A hand lever turns a shaft that raises a heavy plate. Wherever the operator lets go, the lever must stay. This part supplies the drag.

1. Shaft: ground steel, 12 mm, axis 19 above an aluminium deck 6 thick. It swings 110° several times a minute.
2. The load tries to turn it with 0.75 N m. Drag should be 1.5 to 3 N m, smooth and without grease.
3. Deck threads: M5, 16 in front of the axis and 18 behind it.
4. A compression spring, 14 outside, gives 290 N at 18 long. It goes on the front screw.
5. A fixed wall stands 26 in front of the axis.
6. Indoors, 15 to 35 °C; 60 a year.

Acetal rubs dry on steel and can also flex, so clamp and hinge can be one piece. I mill a 24 mm thick block from plate, ream it 12 for the shaft and slit it 6 wide from the front into the bore. The upper jaw then hangs on a web 4 mm thick behind the shaft.

The spring presses 24 mm ahead of that web and the shaft lies 8 mm ahead of it, so the jaw bears with 290 × 24 / 8 = 870 N. At a friction of 0.2, two sides at 6 mm radius give 2.1 N m, nearly three times the load. Pressure on the bore is 870 / (12 × 24) = 3 MPa and the web pulls with about 6 MPa, both low enough for acetal under constant load.

A foot 10 high behind the web takes the second screw, so the lower half is held down without touching the jaw. The nose ends 24 in front of the axis, 2 short of the wall.

The model, in CadQuery:

```python
"""Lever brake. x runs to the rear, y up; its upper jaw bends on the web behind the shaft."""

import cadquery as cq

CLEARANCE = {2: 2.4, 2.5: 2.9, 3: 3.4, 4: 4.5, 5: 5.5, 6: 6.6}
FOOT_H = 10
FLOOR_T, WALL_H, DECK_T = 8, 67, 6
FLOOR_Z = FOOT_H + FLOOR_T
DECK_Z = FLOOR_Z + WALL_H + DECK_T
SHAFT_Z = 110
SHAFT_D = 12
BRAKE_W = 24
BRAKE_NOSE = -24
BRAKE_HINGE = 10
BRAKE_HEEL = 26
BRAKE_TOP = 15
BRAKE_FOOT_T = 10
BRAKE_SLIT = 6
BRAKE_BOLTS = (-16, 18)  # through the spring, and through the foot

BRAKE_FOOT = DECK_Z + BRAKE_FOOT_T - SHAFT_Z

deck = DECK_Z - SHAFT_Z
shaft = cq.Workplane("XY").circle(SHAFT_D / 2).extrude(BRAKE_W / 2, both=True)
slit = cq.Workplane("XY", origin=(BRAKE_NOSE, 0, 0)).box(
    -BRAKE_NOSE, BRAKE_SLIT, BRAKE_W, centered=(False, True, True)
)
brake = (
    cq.Workplane("XY")
    .polyline([
        (BRAKE_NOSE, deck),
        (BRAKE_HEEL, deck),
        (BRAKE_HEEL, BRAKE_FOOT),
        (BRAKE_HINGE, BRAKE_FOOT),
        (BRAKE_HINGE, BRAKE_TOP),
        (BRAKE_NOSE, BRAKE_TOP),
    ])
    .close()
    .extrude(BRAKE_W / 2, both=True)
    .cut(shaft)
    .cut(slit)
    .copyWorkplane(cq.Workplane("ZX", origin=(0, BRAKE_TOP, 0)))
    .pushPoints([(0, x) for x in BRAKE_BOLTS])
    .hole(CLEARANCE[5])
)

result = brake
```
